Four identical ribs keep the skins of a UAV's rudder apart. The rudder is a hollow wedge 244 mm tall.

All sizes are from the hinge line. The outer faces start at 2.5 mm, 17.4 mm apart, and close evenly to 1.3 mm at 90 mm. Each skin is 0.6 mm thick. A spar fills the front, and its rear face, to which the rib is bonded, lies at 5.5 mm. The skins are bonded to the rib's edges and to each other at the trailing edge.

At full deflection and 120 km/h the whole rudder sees a hinge moment of 0.34 N m. Mass behind the hinge invites flutter, so every gram counts. 80 ribs a year.

A quarter of the hinge moment is 85 N mm. At the spar a rib of 2 mm birch plywood is 15.5 mm high, with a section modulus of 80 mm³, so it works at about 1 MPa. Load doesn't set the thickness; 2 mm gives the skins an edge wide enough to glue to.

The outline is a plain taper, cut by laser, with 0.05 mm left under each skin for glue. It stops 79 mm behind the hinge line, where the rib has come down to 2 mm high. Carried further it would be a splinter that breaks in handling, and from there the skins nearly meet anyway.

The rib has no holes. It is symmetric about its middle, so it can't be fitted the wrong way up.

The model, in build123d:

```python
"""Rudder rib."""

from build123d import *

SKIN = 0.6
RIB = 2
SPAR_PLY = 3
GLUE = 0.1
FIN_THICK = 18
HINGE_GAP = 2.5
TRAILING = 1.3
RUDDER_CHORD, RUDDER_Z, RUDDER_HORN_Z = 90, (28, 272), 134
RUDDER_HINGES_Z, RUDDER_RIBS_Z = (54, 150, 255), (29, 90, 205, 271)


def height(line, s):
    """The height of a line of points at s."""
    (s0, h0), (s1, h1) = next(((a, b) for a, b in zip(line, line[1:]) if s <= b[0]), line[-2:])
    return h0 + (h1 - h0) * (s - s0) / (s1 - s0)


def shifted(line, by):
    """The same line, so far to its left."""
    points = [Vector(*p) for p in line]
    lefts = [(b - a).normalized().rotate(Axis.Z, 90) for a, b in zip(points, points[1:])]
    pairs = zip([lefts[0], *lefts], [*lefts, lefts[-1]])
    return [tuple(p + (m + n) * (by / (1 + m.dot(n))))[:2] for p, (m, n) in zip(points, pairs)]


def plate(outline, thickness):
    with BuildPart() as part:
        extrude(outline, thickness, dir=(0, 0, 1))
    return part.part


def wedge(span, chord, top, bottom, trailing_z, hinges, ribs, horn_x):
    return {"span": span, "hinges": hinges, "ribs": ribs, "horn": horn_x,
            "upper": [(HINGE_GAP, top), (chord, trailing_z + TRAILING / 2)], "lower": [(HINGE_GAP, bottom), (chord, trailing_z - TRAILING / 2)]}


RUDDER_MID_Z = sum(RUDDER_Z) / 2
RUDDER = wedge(RUDDER_Z[1] - RUDDER_Z[0], RUDDER_CHORD, FIN_THICK / 2 - 0.3, 0.3 - FIN_THICK / 2, 0,
               [z - RUDDER_MID_Z for z in RUDDER_HINGES_Z], [z - RUDDER_MID_Z for z in RUDDER_RIBS_Z], RUDDER_HORN_Z - RUDDER_MID_Z)
SPAR_BACK = HINGE_GAP + SPAR_PLY


def inside(surface, y):
    """The heights of the room between a surface's skins at y."""
    return height(shifted(surface["lower"], SKIN + GLUE / 2), y), height(shifted(surface["upper"], -SKIN - GLUE / 2), y)


surface = RUDDER

end = max(y for y in range(20, 100) if inside(surface, y)[1] - inside(surface, y)[0] > RIB)
with BuildSketch() as outline:
    Polygon((SPAR_BACK, inside(surface, SPAR_BACK)[0]), *[(end, z) for z in inside(surface, end)], (SPAR_BACK, inside(surface, SPAR_BACK)[1]), align=None)

result = plate(outline.sketch, RIB)
```
